Needed: 80,000 a year of a compound gear for a greased gearmotor with only two axes, 11.25 mm apart. It rides on the output shaft's 3 mm steel core, turning the same way but four times as fast, at 800 rpm against 200. A 9-tooth nylon pinion on the other axis (module 0.5, 20 degrees, shift +0.4) drives it at 4:1 and fills heights -2.7 to 2.8 mm from the gearbox's middle plane. It drives, at 2:1, a 30-tooth nylon wheel with shift -0.2 that lies between 2.9 and 4.8. Fixed to the core, a stem ends at -1.4 and the output gear begins at 5.1. Below, a crown gear's teeth reach up to -1.75. Stall torque here is 0.02 N m.

The ratios set the teeth: 36 on the wheel and 15 on the pinion. One moulding in acetal holds both, and it meets nylon at each mesh.

The wheel is 2 mm thick, from -1.3 to 0.7 mm, which keeps it 0.45 mm above the crown teeth. The pinion runs on from there to 5.0, past the whole face of the wheel it drives. That leaves 0.1 mm of end play at the stem and at the output gear.

At stall the pinion's teeth carry 0.02/0.00375 = 5.3 N. Its +0.2 shift thickens their roots and suits the mating wheel's -0.2, so the centres stay at 11.25 mm. Between tooth roots and bore 1.7 mm of wall is left.

The bore is 3.06 mm and 6.3 mm long. It slides on the core at only 600 rpm, the difference between the two speeds, so plain acetal on steel will do. A chamfer at the back of the bore, and one on top of the pinion's teeth, help assembly.

CAD program (CadQuery, mm):

```python
"""Second gear."""

import math
import cadquery as cq

CASE_T = 18.8
CASE_WALL = 1.2
CORE_PIN_D = 3
GEAR_PLAY = 0.06
END_PLAY = 0.1
LEAD_IN = 0.3
MODULE, PRESSURE_ANGLE, DEDENDUM, TOOTH_THINNING = 0.5, 20, 1.2, 0.05
FIRST_WHEEL = (36, -0.4, 1)
STEP_PINION = (15, 0.2, 1)
SECOND_Z = (-1.3, 0.7)
OUTPUT_Z = (5.1, 7.7)
HALF_T = CASE_T / 2
CEILING = HALF_T - CASE_WALL


def polar(radius, degrees):
    return radius * math.cos(math.radians(degrees)), radius * math.sin(math.radians(degrees))


def half_tooth(wheel, radius):
    """Half the angle, in degrees, that an involute tooth takes up at a radius."""
    teeth, shift, _ = wheel
    angle = math.radians(PRESSURE_ANGLE)
    pitch_r = MODULE * teeth / 2
    thickness = MODULE * (math.pi / 2 + 2 * shift * math.tan(angle)) - TOOTH_THINNING
    there = math.acos(min(1, pitch_r * math.cos(angle) / radius))
    return math.degrees(thickness / (2 * pitch_r) + math.tan(angle) - angle - math.tan(there) + there)


def gear_outline(wheel, z):
    """Involute spur gear on a plane at z, with a tooth on +x."""
    teeth, shift, addendum = wheel
    pitch_r = MODULE * teeth / 2
    root, tip = pitch_r + MODULE * (shift - DEDENDUM), pitch_r + MODULE * (shift + addendum)
    start = max(root, pitch_r * math.cos(math.radians(PRESSURE_ANGLE)))
    middle = (start + tip) / 2
    at_start, at_middle, at_tip = [half_tooth(wheel, r) for r in (start, middle, tip)]
    pitch = 360 / teeth

    outline = cq.Workplane("XY", origin=(0, 0, z)).moveTo(*polar(root, -at_start))
    for i in range(teeth):
        a = i * pitch
        outline = (
            outline.lineTo(*polar(start, a - at_start))
            .threePointArc(polar(middle, a - at_middle), polar(tip, a - at_tip))
            .threePointArc(polar(tip, a), polar(tip, a + at_tip))
            .threePointArc(polar(middle, a + at_middle), polar(start, a + at_start))
            .lineTo(*polar(root, a + at_start))
            .threePointArc(polar(root, a + pitch / 2), polar(root, a + pitch - at_start))
        )
    return outline.close()


def pinion_teeth(wheel, foot, top):
    """The teeth are chamfered at the top, where the next wheel slides into mesh."""
    teeth, shift, addendum = wheel
    tip = MODULE * (teeth / 2 + shift + addendum)
    cone = cq.Solid.makeCone(tip - LEAD_IN + top - foot, tip - LEAD_IN, top - foot, pnt=cq.Vector(0, 0, foot))
    return gear_outline(wheel, foot).extrude(top - foot).intersect(cq.Workplane(obj=cone))


def gear_bore(diameter, back, top):
    """A bore with its lead-in at the wheel's back."""
    r = diameter / 2
    return (
        cq.Workplane("XZ")
        .polyline([(0, back), (r + LEAD_IN, back), (r, back + LEAD_IN), (r, top), (0, top)])
        .close()
        .revolve(360, (0, 0), (0, 1))
    )


wheel = FIRST_WHEEL
faces = SECOND_Z
top = OUTPUT_Z[0] - END_PLAY
pin_d = CORE_PIN_D

result = (
    gear_outline(wheel, faces[0])
    .extrude(faces[1] - faces[0])
    .union(pinion_teeth(STEP_PINION, faces[1], top))
    .cut(gear_bore(pin_d + GEAR_PLAY, faces[0], CEILING))
)
```
